- Left side frame of a robot's control tower.
- Datum: centreline x = 0, tower front y = 0, deck plate top z = 0.
- Foot: on the 4 mm deck plate, under a 24 × 4 mm steel bar with M6 screws at x = 207, y = 70 and 195; below z = 9 stay within y = 22.5 to 224.5.
- Electrics panel: rear face at y = 35, edge at x = 218.
- Front cover: M4 screws through panel and frame at x = 207, z = 78 and 278, scatter 1.5 mm.
- Rear cover: inner face y = 232; M4 screws at x = 175, z = 58, 223, 388.
- Console: underside 5 mm below a 26.5° slope that starts at y = 0, z = 475; M4 studs at x = 204, 75 and 155 mm up the slope.
- Stop switch: outboard at y = 117.5, z = 425; parts 43 mm across are fitted from inside. Other leads cross lower down.
- Load: 100 N forward at z = 500, when someone pushes the robot.
- 200 a year.

Deck, panel, console and rear cover meet this side in four planes. A flat web with a flange in each plane serves them all. It is laser-cut and bent from 2 mm 5052-H32, then welded to the panel.

The foot, front and console flanges turn outward, where their screws lie. The rear one turns inward past x = 175 and carries pressed-in M4 nuts. It starts 15 mm up, clear of the limit below z = 9.

The push gives 100 × 0.5 = 50 N·m. Foot screws at y = 70 and 195 hold it; about the foot's front end the rear one has a lever of 146 mm and takes some 340 N. The steel bar under the screw heads presses the flange down to within 1 mm of its bend, so that this pull hardly bends the 2 mm sheet.

Two 120 × 140 mm windows save weight and let leads cross. A 52 mm hole passes the switch's parts. Holes of 7 mm take up the front cover's scatter.

The model, in build123d:

```python
"""Left upright. x = 0 is the web's inner face, 190 outward from the centreline; y and z count from the brief's datum.
The constants for heights count from the floor, 342 below the deck plate's top."""

import math
from build123d import *

WALL = 3  # all ABS covers
DECK_TOP = 345
TOWER_D = 235
SLOPE = 26.5
RISE = math.tan(math.radians(SLOPE))
HEAD_BROW = 817
CUP_Z = 767
CONSOLE_T = 2
CONSOLE_STUDS = [(x, s) for x in (-204, 204) for s in (75, 155)]
PLATE_TOP = DECK_TOP - WALL
FRAME_T, FRAME_X, FRAME_FRONT, FRAME_FLANGE = 2, 190, 35, 28  # tower frame; its front counts from the tower's
FRAME_SCREW_X, FRAME_FOOT_YS, FRAME_TOP_S = 207, (70, 195), (58, 172)
BOSS_ZS = (420, 620)
REAR_SCREW_X, REAR_SCREW_ZS = 175, (400, 565, 730)
YOKE_WAY = 52
CLEAR = {3: 3.4, 4: 4.5, 5: 5.5, 6: 6.6, 8: 9, 10: 10.5}
COVER_HOLE = 7
CLINCH = {4: (5.4, 7.9, 2), 5: (6.4, 8.7, 2), 6: (8.7, 11, 4)}  # shank, body, height


def facing(at, way, x_dir=None):
    """A plane at a point, with its z along a way."""
    return Plane(at, x_dir=x_dir or ((1, 0, 0) if abs(way[0]) < 0.1 else (-way[1], way[0], 0)), z_dir=way)


def slope(y, z):
    return Plane((0, y, z), x_dir=(1, 0, 0), z_dir=(0, -RISE, 1))


def folded(corners, thick, radius=None):
    """The section of a bent strip, from the corners of its middle line."""
    radius = radius or thick
    points = [Vector(*corner) for corner in corners]
    ways = [(b - a).normalized() for a, b in zip(points, points[1:])]
    lefts = [Vector(-way.Y, way.X) for way in ways]
    mitres = [lefts[0], *((a + b) / (1 + a.dot(b)) for a, b in zip(lefts, lefts[1:])), lefts[-1]]
    with BuildSketch() as section:
        Polygon(*(p - m * thick / 2 for p, m in zip(points, mitres)), *[p + m * thick / 2 for p, m in zip(points, mitres)][::-1], align=None)
        for point, mitre, a, b in zip(points[1:], mitres[1:], ways, ways[1:]):
            inward = mitre * math.copysign(thick / 2, a.cross(b).Z)
            fillet(section.vertices().sort_by_distance(point + inward)[0], radius)
            fillet(section.vertices().sort_by_distance(point - inward)[0], radius + thick)
    return section.sketch


def flange(start, end, outward, way, height, thick):
    """A flange bent square off a plate. start and end lie where the bend begins, on the face that is inside the bend."""
    start, end, outward = Vector(start), Vector(end), Vector(outward)
    along = outward.cross(Vector(way))
    plane = Plane(start if (end - start).dot(along) > 0 else end, x_dir=outward, z_dir=along)
    with BuildPart() as wing:
        extrude(plane * folded([(-1, -thick / 2), (1.5 * thick, -thick / 2), (1.5 * thick, height - thick)], thick), (end - start).length, dir=along)
    return wing.part


side = 1

bend = 2 * FRAME_T
front, back = FRAME_FRONT + bend, TOWER_D - WALL - bend
top = slope(0, HEAD_BROW - PLATE_TOP).offset(-WALL - CONSOLE_T - bend)
low, high = (top.from_local_coords((0, s)) for s in FRAME_TOP_S)
shoulder = REAR_SCREW_ZS[-1] + 18 - PLATE_TOP
with BuildPart() as post:
    with BuildSketch(Plane.YZ):
        Polygon((front + 10, bend), (back - 10, bend), (back, 15), (back, shoulder), (high.Y, high.Z), (low.Y, low.Z), (front, low.Z - 25), (front, 15), align=None)
        with Locations(*(((front + back) / 2, z) for z in (125, 300))):
            RectangleRounded(120, 140, 20, mode=Mode.SUBTRACT)
        with Locations((TOWER_D / 2, CUP_Z - PLATE_TOP)):
            Circle(YOKE_WAY / 2, mode=Mode.SUBTRACT)
    extrude(amount=FRAME_T)
    out = Vector(FRAME_T, 0, 0)
    add(flange((FRAME_T, front + 10, bend), (FRAME_T, back - 10, bend), (0, 0, -1), (1, 0, 0), FRAME_FLANGE, FRAME_T))
    add(flange((FRAME_T, front, 15), (FRAME_T, front, low.Z - 25), (0, -1, 0), (1, 0, 0), FRAME_FLANGE, FRAME_T))
    add(flange(low + out, high + out, top.z_dir, (1, 0, 0), FRAME_FLANGE - 4, FRAME_T))
    add(flange((0, back, 15), (0, back, shoulder), (0, 1, 0), (-1, 0, 0), FRAME_FLANGE, FRAME_T))
    with Locations(*((FRAME_SCREW_X - FRAME_X, y, FRAME_T) for y in FRAME_FOOT_YS)):
        Hole(CLEAR[6] / 2, FRAME_T)
    with Locations(*(facing((FRAME_SCREW_X - FRAME_X, FRAME_FRONT, z - PLATE_TOP), (0, -1, 0)) for z in BOSS_ZS)):
        Hole(COVER_HOLE / 2, FRAME_T)
    with Locations(*(facing((REAR_SCREW_X - FRAME_X, TOWER_D - WALL, z - PLATE_TOP), (0, 1, 0)) for z in REAR_SCREW_ZS)):
        Hole(CLINCH[4][0] / 2, FRAME_T)
    with Locations(top.offset(bend)), Locations(*((x - FRAME_X, s) for x, s in CONSOLE_STUDS[2:])):
        Hole(CLEAR[4] / 2, FRAME_T)
    if side < 0:
        mirror(about=Plane.YZ, mode=Mode.REPLACE)

result = post.part
```
